In a robot's wrist this shaft takes the turn of a belt pulley to a mitre gear. All positions count outward from the point where the two gear axes cross: the gear, 8 mm bore with a 2 mm key, has its back at 23 mm and is set with shims, nominally 0.5 mm; two ball bearings of 10 mm bore sit at 26 to 32 and 54 to 60 mm with a spacer between them, their inner rings 13.8 mm across; a 1 mm thrust ring follows, and then the pulley, from 61 to 77 mm, whose 10 mm bore with a 3 mm key ends at 71 mm, in a recess where an end screw with a washer holds it. The shaft runs at about 4,600 rpm with 0.5 N m at peak, and the gear teeth push it outward. 300 are needed a year.

Torque is no issue. Even with the keyseat taken off, the 8 mm end sees less than 10 MPa at 0.5 N m. Bores and stops shape the shaft, so it is turned from C45, with its two keyseats milled, and blackened.

One collar, 13 mm across and from 23.5 to 26 mm, does two jobs. Its inner face backs the gear's shims, and its outer face seats the first bearing and passes the gear's thrust to it. Being smaller than the 13.8 mm ring, it stays clear of the rest of the bearing.

From the collar outward the shaft is 10 mm all the way, so bearings, spacer, thrust ring and pulley go on from one end. It stops at 70.5 mm, 0.5 mm inside the pulley's face under the washer, and the M4 end screw therefore clamps the whole stack against the collar. Both keyseats are 8 mm long and lie on the same side, so they are cut in one set-up.

The model, in CadQuery:

```python
"""Bevel shaft."""

import cadquery as cq

PLAY = 0.04  # half of it comes off the 8 mm end, and none off the 10 mm length
EDGE = 0.3  # lead-in chamfers
PITCH = 0.7
KEY_L, KEY_SUNK = 8, 0.6  # the wrist's parallel keys; the part of a key's height that lies in the shaft
BELT_FLOOR = 54
FORK_FLANGE_T = 6
MITRE_BACK = 23
MITRE_BORE = 8
SHIM = (8, 14, 0.5)

HUB_OUT = BELT_FLOOR + FORK_FLANGE_T  # where the second bearing ends and the thrust ring lies

STUB_D, STUB_END, STUB_KEY = 10, HUB_OUT + 10.5, (HUB_OUT + 1.5, HUB_OUT + 9.5)
STUB_THREAD_D, STUB_THREAD_DEPTH = 4, 10
CARTRIDGE_IN = MITRE_BACK + 3
MITRE_KEY = (MITRE_BACK - 9.5, MITRE_BACK - 1.5)
MITRE_END = MITRE_BACK - 11
COLLAR_D, COLLAR_START = 13, MITRE_BACK + SHIM[2]

mitre_r = (MITRE_BORE - PLAY / 2) / 2
collar_r = COLLAR_D / 2
stub_r = STUB_D / 2

shaft = (
    cq.Workplane("XZ")
    .polyline([
        (0, MITRE_END),
        (mitre_r - EDGE, MITRE_END),
        (mitre_r, MITRE_END + EDGE),
        (mitre_r, COLLAR_START),
        (collar_r - EDGE, COLLAR_START),
        (collar_r, COLLAR_START + EDGE),
        (collar_r, CARTRIDGE_IN - EDGE),
        (collar_r - EDGE, CARTRIDGE_IN),
        (stub_r, CARTRIDGE_IN),
        (stub_r, STUB_END - EDGE),
        (stub_r - EDGE, STUB_END),
        (0, STUB_END),
    ])
    .close()
    .revolve(360, (0, 0), (0, 1))
)

for d, ends, width in ((MITRE_BORE, MITRE_KEY, 2), (STUB_D, STUB_KEY, 3)):
    keyseat = (
        cq.Workplane("YZ", origin=(d / 2 - KEY_SUNK * width, 0, sum(ends) / 2))
        .slot2D(KEY_L, width, 90)
        .extrude(width)
    )
    shaft = shaft.cut(keyseat)

# Diameter and depth of the drill that goes ahead of a tap.
core, deep = STUB_THREAD_D - PITCH, STUB_THREAD_DEPTH + 3 * PITCH
stub_thread = (
    cq.Workplane("XZ", origin=(0, 0, STUB_END))
    .polyline([
        (0, 0),
        (STUB_THREAD_D / 2, 0),
        (STUB_THREAD_D / 2, -STUB_THREAD_DEPTH),
        (core / 2, -STUB_THREAD_DEPTH),
        (core / 2, -deep),
        (0, -deep - 0.18 * core),
    ])
    .close()
    .revolve(360, (0, 0), (0, 1))
)

result = shaft.cut(stub_thread)
```
